Three arms of a cylinder hone hinge in this part, 120 degrees apart. Measured from its front face, their pins (2 mm across, 20 mm long) lie 18 mm back and 13 mm from the axis. Each arm is 11.6 mm wide, with its inner face 3.1 mm inboard of the pin, and must stop shut about 3 degrees inside parallel. The part screws on an M6 right-hand stud against a shoulder 11 mm back; the stud's end is staked at the front. Behind that shoulder the arms' tails and a 10.2 mm sleeve need free room.

A plastic collar of 35.2 mm bore turns on the outside and shuts in the pins. Its keys, reaching in 0.9 mm, run 7.1 to 8.75 mm back, and it has 4.1 mm round seats near the front, for a click every 60 degrees. It goes on from behind, and three beads, reaching in 0.4 mm, snap over the rim into the same groove as the keys. One arm ear loads its pin with up to 220 N. Yearly need: 20,000.

Three deep slots and a stepped pocket suit pressing and sintering in steel, so only the groove, thread, rear lead-in and pin holes are machined.

The rim is 35 mm across, a running fit in the collar. The slots are 12 mm wide, 0.2 mm more than the arm on each side, and their floors lie 9 mm from the axis, where the front edge stops the arm at 2.9 degrees. A 23 mm pocket from behind clears the tails and the sleeve, and leaves three lugs for the pins.

The 2.1 mm pin holes cross the lugs. Flats 9 mm either side of each slot's middle let the drill start and leave square, with each end of a pin borne over 3 mm of its length. A groove 1.85 mm wide and 1 mm deep takes the collar's keys. Three round pips, standing 0.55 mm proud of the rim, make the clicks. A countersink in front leaves room to stake the stud.

The part in CadQuery (millimetres):

```python
"""Hub. Sintered; thread, groove, lead-in and pin holes are machined."""

import cadquery as cq

ARMS = 3
EDGE = 0.5  # broken edges
HUB_D, COUNTERSINK_D, RIM_LAND = 35, 8.5, 0.2
SLOT_W, SLOT_R, SLOT_ANGLE = 12, 9, 180
HUB_L, POCKET_X, POCKET_D = 21, 11, 23  # a pocket from behind leaves three lugs, which carry the pins
RELIEF_D = 6.2  # over the run-out of the stud's thread
GROOVE_X, GROOVE_W, GROOVE_D = 7, 1.85, 33  # for the collar's beads and keys
PIP_D = 4
PIP_H = 0.55
PIP_L = 3
PIN_X, PIN_R = 18, 13  # the arms' pivots, outside the tails
PIN_HOLE = 2.1
FLAT_W, FLAT_SIDE = 4.5, 9  # each pin hole starts and ends square on a flat
STUD_D, STUD_PITCH = 6, 1  # M6, right hand: the drive tightens the hub
SUNK = (COUNTERSINK_D - RELIEF_D) / 2
FLAT_X = PIN_X - FLAT_W / 2


def pips(count=ARMS, diameter=PIP_D, length=PIP_L):
    """The detent on the hub's rim, with a lead-in from behind."""
    return (
        cq.Workplane("XY")
        .polarArray((HUB_D - PIP_D) / 2 + PIP_H, SLOT_ANGLE - 90 / ARMS, 360, count)
        .circle(diameter / 2)
        .extrude(length)
        .faces(">Z")
        .edges()
        .chamfer(EDGE)
    )


def hub_flats():
    """Two notches for one slot, in the lugs on either side, where the drill enters and leaves."""
    x, y = PIN_R - FLAT_W / 2 + SLOT_W / 4, FLAT_SIDE + SLOT_W / 4
    return (
        cq.Workplane("XY", origin=(0, 0, FLAT_X))
        .pushPoints([(x, -y), (x, y)])
        .rect(SLOT_W / 2, SLOT_W / 2)
        .extrude(HUB_L)
    )


machined = True

rim, relief = HUB_D / 2, POCKET_X - STUD_PITCH
bore = (STUD_D if machined else STUD_D - STUD_PITCH) / 2
hub = (
    cq.Workplane("XZ")
    .polyline([
        (bore, SUNK), (RELIEF_D / 2, SUNK), (COUNTERSINK_D / 2, 0), (rim - RIM_LAND - EDGE, 0), (rim - RIM_LAND, EDGE),
        (rim, EDGE), (rim, HUB_L), (POCKET_D / 2, HUB_L), (POCKET_D / 2, POCKET_X), (RELIEF_D / 2, POCKET_X),
        (RELIEF_D / 2, relief), (bore, relief),
    ])
    .close()
    .revolve(360, (0, 0, 0), (0, 1, 0))
)
if machined:
    hub = hub.faces(">Z").edges(cq.selectors.RadiusNthSelector(-1)).chamfer(EDGE)
    groove = (
        cq.Workplane("XY", origin=(0, 0, GROOVE_X))
        .circle(HUB_D - GROOVE_D / 2)
        .circle(GROOVE_D / 2)
        .extrude(GROOVE_W)
    )
    hub = hub.cut(groove)

hub = hub.union(pips(length=PIP_L - EDGE).translate((0, 0, EDGE)))

slots = (
    cq.Workplane("XY")
    .polarArray(SLOT_R + HUB_D / 2, SLOT_ANGLE, 360, ARMS)
    .rect(HUB_D, SLOT_W)
    .extrude(HUB_L)
)
hub = hub.cut(slots)

flats = hub_flats()
pin = cq.Workplane("XZ", origin=(PIN_R, 0, PIN_X)).circle(PIN_HOLE / 2).extrude(HUB_D / 2, both=True)
for i in range(ARMS):
    angle = SLOT_ANGLE + i * 360 / ARMS
    hub = hub.cut(flats.rotate((0, 0, 0), (0, 0, 1), angle))
    if machined:
        hub = hub.cut(pin.rotate((0, 0, 0), (0, 0, 1), angle))

result = hub
```
